Under the acrylic deck of a small mower hangs the cutter's motor on an aluminium plate of 70 × 44 mm, and something must go between deck and plate so that the motor can breathe. Measured from the motor's axis, four M3 bolts at ±30 and ±16 mm pass through the whole stack. The plate has 8 mm vents on a 29 mm circle, and four screw heads on a 25 mm circle stand 1.65 mm out of it toward the deck. The part may take up to 5 mm of height, feels the motor's heat and 0.35 N m of torque, and is made five times a year.

Air has to reach the vents from the side, so the part is a plate with a channel: 50 mm wide, 2 mm deep and open at both ends. The channel also clears the motor's screw heads by 0.35 mm.

Two ribs, each 10 mm wide, are left along the sides. The bolts go through them, so tightening presses on solid material and doesn't bend the aluminium plate. A 1 mm floor joins the ribs and keeps the warm air off the acrylic. Total height is 3 mm, and the outline matches the plate.

PETG is the choice because PLA would soften against a warm motor mount. It is printed solid on its back, ribs up, so the channel needs no support.

The model, in FreeCAD:

```python
"""Cutter base. The motor's aluminium seat lies on the two ribs at z = 0, and air reaches its vents between them; the back lies on the deck."""

import FreeCAD as App
import Part
from FreeCAD import Vector

M3_CLEAR = 3.4
TUBE = 10
TRUSS_W = 60
SEAT_L = 44
SEAT_BOLT_Y = 16
CUTTER_BASE_T, CUTTER_AIR_GAP = 3, 2
CORNERS = {"rear right": (-1, -1), "front right": (1, -1), "front left": (1, 1), "rear left": (-1, 1)}


def grid(width, length):
    return [(i * width / 2, j * length / 2) for i, j in CORNERS.values()]


SEAT_BOLTS = grid(TRUSS_W, 2 * SEAT_BOLT_Y)

width = TRUSS_W + TUBE
base = Part.makeBox(width, SEAT_L, CUTTER_BASE_T, Vector(-width / 2, -SEAT_L / 2, 0))
base = base.makeFillet(3, [e for e in base.Edges if e.BoundBox.ZLength > CUTTER_BASE_T / 2])
for x, y in SEAT_BOLTS:
    base = base.cut(Part.makeCylinder(M3_CLEAR / 2, CUTTER_BASE_T + 2, Vector(x, y, -1)))

gap_w = TRUSS_W - TUBE
base = base.cut(Part.makeBox(gap_w, SEAT_L + 2, CUTTER_AIR_GAP + 1, Vector(-gap_w / 2, -SEAT_L / 2 - 1, -1)))

result = base
Part.show(result)
```
